A small robot's upper arm consists of two servos held between a pair of side pieces, 33.5 mm apart; design the side piece. From the middle of its case on the shoulder axis, which runs front to rear, with y to the rear and z up, the upper servo has M2.5 threads, 4 mm deep, at (±12, -4) and (±12, -36), and the lower one at (4, -79.5), (36, -79.5), (4, -103.5) and (36, -103.5). All lie in one flat plane on each side. A stalled joint loads the arm with 4.8 N m in any direction, and the arm's own weight counts against its servos. Leads 5.4 mm thick in the bundle must be tied to it between the servos. Two arms per robot and five robots a year make 20 pieces, used indoors.

All eight threads lie in one plane, so a flat plate is enough and the servos themselves act as spacers. I cut it by laser from 2 mm 5052-H32, tumble it and anodise it. With plain 2.9 mm holes and no bends it can be turned over, so one shape serves inside and outside, left and right.

Four windows take out weight and leave struts between the two screw groups. Sideways, the pair works as a couple: 4800 / 35.5 = 135 N in each plate. At the narrowest section, just below the upper servo, two struts measure about 20 mm across in total, so the stress is 135 / (20 × 2) = 3.4 MPa. Bending in the plate's own plane is shared by two plates and stays under 10 MPa.

The sloping struts are also narrow enough to take a cable tie, so the leads need no extra clip. Corners are rounded to 4 mm outside and 2.5 mm in the windows.

The part in FreeCAD (millimetres):

```python
"""Arm plate, drawn flat: x is the brief's y (to the rear), y is its z (up), and z runs through the thickness."""

import FreeCAD as App
import Part
from FreeCAD import Vector

UPPER_ARM = 117
CLEARANCE = {2.5: 2.9, 3: 3.4, 4: 4.5}
HORN_FACE = 25.5
SIDE_HOLES = [(y, z) for y in (-4, -36) for z in (-12, 12)]
SHEET = 2
ARM_PLATE = [(-18, 3), (18, 3), (18, -42), (42, -72), (42, -110), (-6, -110), (-6, -76), (-18, -44)]
ARM_PLATE_WINDOWS = [[(-8, -11), (8, -11), (8, -29), (-8, -29)], [(-9, -44), (12, -44), (2, -70)], [(16, -49), (33, -72), (7, -72)], [(11, -84), (29, -84), (29, -100), (11, -100)]]


def outline(corners, radius):
    """A sheet with the given corners, rounded to radius."""
    points = [Vector(x, y, 0) for x, y in corners]
    sheet = Part.Face(Part.makePolygon(points + points[:1])).extrude(Vector(0, 0, SHEET))
    upright = [e for e in sheet.Edges if e.BoundBox.ZLength > SHEET / 2]
    return sheet.makeFillet(radius, upright)


def arm_plate():
    shoulder_roll = [(z, y) for y, z in SIDE_HOLES]
    arm_twist = [(-y, HORN_FACE - UPPER_ARM - z) for y, z in SIDE_HOLES]
    cuts = [outline(window, 2.5) for window in ARM_PLATE_WINDOWS]
    for x, y in shoulder_roll + arm_twist:
        cuts.append(Part.makeCylinder(CLEARANCE[2.5] / 2, SHEET, Vector(x, y, 0)))
    return outline(ARM_PLATE, 4).cut(cuts)


result = arm_plate()
Part.show(result)
```
